The infeed conveyor of a carton lift stands on two legs at its outer end. Each needs a foot.

- The leg is an upright steel angle, 50 × 50 × 5 mm, and stands on the foot.
- One M12 anchor holds the foot to a concrete floor. It goes on the leg's outer side, where a socket of 26 mm outside diameter must fit over its nut.
- Load: about 500 N down, from half the conveyor and a 50 kg carton, with the odd knock from a trolley.
- Dry warehouse; 60 a year.

With 500 N to spread, strength hardly matters. What sets the size is room for the leg, its weld and the anchor side by side.

The foot is a rectangle of 5 mm S235, the same thickness as the leg, so the two weld evenly. It is 120 × 80 mm. The leg stands 10 mm in from one end, with 15 mm left on either side for a fillet weld. The 13.5 mm anchor hole lies 35 mm beyond the leg's outer edge. The socket, 26 mm across its outside, then clears the leg by 22 mm, and 18 mm of plate remains outside the hole.

Floor pressure is 500 ÷ (120 × 80) = 0.05 MPa, nothing to concrete. Laser cutting makes outline, hole and 3 mm corner radii in one go.

CAD program (FreeCAD, mm):

```python
"""Leg foot."""

import FreeCAD as App
import Part
from FreeCAD import Vector

CLEAR = {4: 4.5, 5: 5.5, 6: 6.6, 8: 9, 10: 11, 12: 13.5, 14: 15.5, 16: 18}
HANGER_T = 5
LEG_FOOT = 120

w, h, thickness = LEG_FOOT, 80, HANGER_T

piece = Part.makeBox(w, h, thickness, Vector(-w / 2, -h / 2, 0))
corners = [e for e in piece.Edges if abs(e.Length - thickness) < 1e-6]
piece = piece.makeFillet(3, corners)
hole = Part.makeCylinder(CLEAR[12] / 2, thickness + 2, Vector(35, 0, -1))

result = piece.cut(hole)
Part.show(result)
```
